Background: the shoulder shaft of a walking toy robot swings the arm, yet lets a child pose it. x runs outward from the robot's middle, along the shaft.
- Torso bearings: 10.2 mm bores at x 15.3 to 16.5 and about 36 to 37.7.
- Drive: a 5 mm nylon pin at x 11.8 to 15, moving between 22 and 27 mm below the axis.
- Arm bearings: 10.2 mm at x 38.2 to 40.6, and 9.15 mm at 48.2 to 50.
- Between them an O-ring, 7.5 × 2, centred at x 44.8 in an 11 mm bore, squeezed 15 percent.
- The arm has a shelf 6.8 mm below the axis, to stop it 112 degrees either way.
- Four 0.7 mm wires with finished ends run through to the hand.
- During assembly it hangs on a 4.3 mm stub that ends at x 19.
- Pull of 70 N at x 64; twist of 0.34 N m. 200,000 a year.

Wires through the middle make this a tube: 10 mm outside, with a bore of about 5 mm that also takes the stub. Finished ends cannot be threaded through it, so a 1.2 mm slot along the outer part lets the wires in sideways, and a window leads them out inside the torso. The O-ring would bar that slot, so it is first slipped over the wires' plug, which is 6 × 2.9 mm, and goes onto its seat once they lie in the shaft.

The ring's seat, 7.6 mm across, is the weak section. The outer arm bearing takes 70 × 24.6/9.7 = 178 N, and 5.5 mm away that is 980 N mm. With the slot, the section modulus is about 28 mm³, so the stress is 35 MPa. Acetal stands that, and slides on the nylon pin.

A fork reaches 30 mm down, past the pin's far edge at 29.5. Its slot is 5.2 mm wide. A 14 mm collar inside the torso and a flange inside the arm take the outward pull. A lug on that flange reaches a radius of 13 mm and meets the shelf with about 30 N under the full twist.

CAD program (CadQuery, mm):

```python
"""Arm lever. The hollow shoulder journal, with the fork that the leg lever's pin works, the groove of the friction ring, and the arm's stop lug.
A collar takes the pull on the arm. The hand's wires are laid into it through a slot, and leave it by a window."""

import math
import cadquery as cq


def tan(degrees):
    return math.tan(math.radians(degrees))


DRAFT = 1
PIN_DRAFT = 0.6
PLAY = 0.1
FORK = 23.5  # from the shoulder to the leg lever's pin
JOURNAL_D, JOURNAL_BORE, JOURNAL_COLLAR, JOURNAL_FLANGE = 10, 5.4, (34.1, 35.7), (41, 43.6)  # the collar lies in the torso, the flange in the arm
RING_BORE = 7.5
RING_X, RING_SEAT = JOURNAL_FLANGE[1] + 1.2, RING_BORE + PLAY
JOURNAL_TIP_D = 9
JOURNAL_END = 50.4
WIRE_SLOT = 1.2  # along the journal
LUG_TIP = 13
FORK_X = (12.4, 14.9)
LEVER_PIN_D = 5
FORK_TINE = 4.5
FORK_TIP = FORK + 6.5  # the pin's middle goes out to 27.0 at the end of the swing


def prism(x0, x1, width, z0, z1, draft):
    """A block from z0 to z1, centred on the X axis; it narrows on its way by the draft."""
    length, shrink = x1 - x0, abs(z1 - z0) * tan(draft)
    return (
        cq.Workplane("XY", origin=((x0 + x1) / 2, 0, z0))
        .rect(length, width)
        .workplane(offset=z1 - z0)
        .rect(length - 2 * shrink, width - 2 * shrink)
        .loft(ruled=True)
    )


def both_sides(corners):
    """A polygon from its right half."""
    return [*corners, *((-y, z) for y, z in corners[::-1])]


def turned(profile):
    """A round solid about the X axis from (radius, place along the axis) pairs."""
    return cq.Workplane("XY").polyline([(x, r) for r, x in profile]).close().revolve(360, (0, 0, 0), (1, 0, 0))


def across(corners, start, end):
    """A polygon (place across, height) drawn along X."""
    return cq.Workplane("YZ", origin=(start, 0, 0)).polyline(corners).close().extrude(end - start)


def journal_bore():
    return turned([(0, FORK_X[0] - 1), (JOURNAL_BORE / 2 - 0.35, FORK_X[0] - 1), (JOURNAL_BORE / 2, JOURNAL_END),
                   (JOURNAL_BORE / 2 + 0.5, 90), (0, 90)])


radius, seat, slot, (inner, outer) = JOURNAL_D / 2, RING_SEAT / 2, LEVER_PIN_D / 2 + PLAY, JOURNAL_FLANGE
fork = ((slot + FORK_TINE + 0.3, 0), (slot + FORK_TINE, 6 - FORK), (slot + 2.2, -FORK_TIP))
tip = JOURNAL_TIP_D / 2

collar = turned([(0, JOURNAL_COLLAR[0] - 0.1), (7, JOURNAL_COLLAR[0]), (7, JOURNAL_COLLAR[1] - 0.1), (0, JOURNAL_COLLAR[1])])
journal = turned([(0, FORK_X[0]), (radius, FORK_X[0]), (radius, inner - 0.05), (6.3, inner), (6.3, outer - 0.05), (seat, outer),
                  (seat, RING_X + 1.4), (tip, RING_X + 1.45), (tip, JOURNAL_END - 0.4), (tip - 0.4, JOURNAL_END - 0.1), (0, JOURNAL_END)])
tines = prism(*FORK_X, 18, 0, -FORK_TIP - 1, PIN_DRAFT).intersect(across(both_sides(fork), 10, 17))
pin_slot = across([(-slot - 0.13, -FORK_TIP - 2), (-slot, 3.5 - FORK), (0, 4.7 - FORK), (slot, 3.5 - FORK), (slot + 0.13, -FORK_TIP - 2)], 10, 17)
lug = prism(inner + 0.08, outer - 0.08, 12, 0, LUG_TIP + 1, PIN_DRAFT).intersect(
    across(both_sides(((5, 2), (2, LUG_TIP))), inner - 1, outer + 1)
)
window = (
    cq.Workplane("XY", origin=(26, 0, -radius - 1))
    .placeSketch(cq.Sketch().rect(12, 4).vertices().fillet(1))
    .extrude(radius + 0.5, taper=DRAFT)
)
wire_slot = prism(30, JOURNAL_END + 1, WIRE_SLOT, -0.5, -radius - 3, -PIN_DRAFT)

result = (
    collar.union(journal)
    .union(tines)
    .cut(pin_slot)
    .union(lug)
    .cut(window)
    .cut(wire_slot)
    .cut(journal_bore())
)
```
